In a small servo this pinion drives the output wheel, which has 33 teeth of module 0.5, shifted inward by 0.45 module, at 11 mm centres and a ratio of 3:1. Taking z = 0 at the end where its own driving wheel, 2.4 mm thick, is fixed flush, the output wheel's face spans z = 2.8 to 6.3, and 6.5 mm is free between the parts above and below. It turns at up to 266 rpm on a fixed, greased 2 mm h6 axle and passes 0.45 N m at stall; we make 30,000 servos a year, with one in each.

A ratio of 3:1 against 33 teeth makes 11 teeth. So few would be undercut at 20° unless shifted by (17 − 11) / 17 = 0.35 module; I use 0.45, which also matches the wheel. The tips are cut back to an addendum of 0.85 module, so they don't run to a thin edge.

At stall the teeth carry 0.45 / 0.00275 = 164 N, a heavy push on a gear 6.8 mm across, so I take 16MnCr5, hob it and case-harden it. The core stays tough under a hard skin.

The teeth run the full 6.3 mm. Over the first 2.4 mm they are turned down from 6.8 to 6.0 mm across, to press into a toothed hole in the driving wheel. The step left behind is the wheel's shoulder. The bore is 2.03 mm, to run on the axle with grease, and leaves 1.3 mm of steel under the tooth roots.

The model, in CadQuery:

```python
"""Third pinion."""

import math
import cadquery as cq

PRESSURE_ANGLE, SHIFT, PINION_ADDENDUM, BACKLASH = 20, 0.45, 0.85, 0.02


class Gear:
    def __init__(self, teeth, module, shift, addendum=1, thinned=BACKLASH):
        self.teeth = teeth
        self.module = module
        self.shift = shift
        self.addendum = addendum
        self.thinned = thinned

    @property
    def pitch_r(self):
        return self.teeth * self.module / 2

    @property
    def tip_r(self):
        return self.pitch_r + self.module * (self.addendum + self.shift)

    @property
    def root_r(self):
        return self.pitch_r - self.module * (1.25 - self.shift)


THIRD_PINION = Gear(11, 0.5, SHIFT, PINION_ADDENDUM)
END_PLAY, EDGE = 0.1, 0.1
AXLE_D = 2  # ground to h6
RUNNING_BORE = AXLE_D + 0.03
DECK_TOP = 22.8
BUSH_FLANGE_T = 0.3
CEILING = 33.6  # like DECK_TOP, a height in the servo; here the two only give the pinion's length
FIRST_Z = DECK_TOP + BUSH_FLANGE_T + END_PLAY
FIRST_L = 3.6
STACK_TOP = CEILING - BUSH_FLANGE_T - END_PLAY
THIRD_Z = FIRST_Z + FIRST_L + END_PLAY
THIRD_SEAT_D = 6
THIRD_SEAT_L = 2.4
THIRD_L = STACK_TOP - THIRD_Z


def polar(r, angle):
    return r * math.cos(math.radians(angle)), r * math.sin(math.radians(angle))


def bore_profile(d, z0, z1, mouth=EDGE):
    """A through hole with both mouths chamfered, from the top down."""
    return [(d / 2 + mouth, z1), (d / 2, z1 - mouth), (d / 2, z0 + mouth), (d / 2 + mouth, z0)]


def tooth_gap(gear, length):
    """The gap between two involute teeth, centred on +x."""
    alpha = math.radians(PRESSURE_ANGLE)
    base_r = gear.pitch_r * math.cos(alpha)
    thickness = gear.module * (math.pi / 2 + 2 * gear.shift * math.tan(alpha)) - gear.thinned
    involute = lambda a: math.tan(a) - a
    half_gap = lambda r: 180 / gear.teeth - math.degrees(thickness / (2 * gear.pitch_r) + involute(alpha) - involute(math.acos(min(1, base_r / r))))
    start, end = base_r, gear.tip_r + 0.02
    middle = (start + end) / 2
    flank = lambda r, side: polar(r, side * half_gap(r))
    root = lambda side: polar(gear.root_r, side * half_gap(start))
    return (
        cq.Workplane("XY")
        .moveTo(*root(-1))
        .lineTo(*flank(start, -1))
        .threePointArc(flank(middle, -1), flank(end, -1))
        .lineTo(end + gear.module, 0)
        .lineTo(*flank(end, 1))
        .threePointArc(flank(middle, 1), flank(start, 1))
        .lineTo(*root(1))
        .threePointArc(root(0), root(-1))
        .close()
        .extrude(length)
    )


def pinion_profile(gear, length, seat_d, seat_l):
    """The blank of a pinion, from its seat end at z = 0."""
    return [(seat_d / 2 - EDGE, 0), (seat_d / 2, EDGE), (seat_d / 2, seat_l), (gear.tip_r, seat_l), (gear.tip_r, length - EDGE), (gear.tip_r - EDGE, length)]


gear = THIRD_PINION
profile = pinion_profile(THIRD_PINION, THIRD_L, THIRD_SEAT_D, THIRD_SEAT_L)
bore = RUNNING_BORE

length = profile[-1][1]
piece = (
    cq.Workplane("XZ")
    .polyline(profile + bore_profile(bore, 0, length))
    .close()
    .revolve(360, (0, 0, 0), (0, 1, 0))
)
gap = tooth_gap(gear, length)
for i in range(gear.teeth):
    piece = piece.cut(gap.rotate((0, 0, 0), (0, 0, 1), (i + 0.5) * 360 / gear.teeth))

result = piece
```
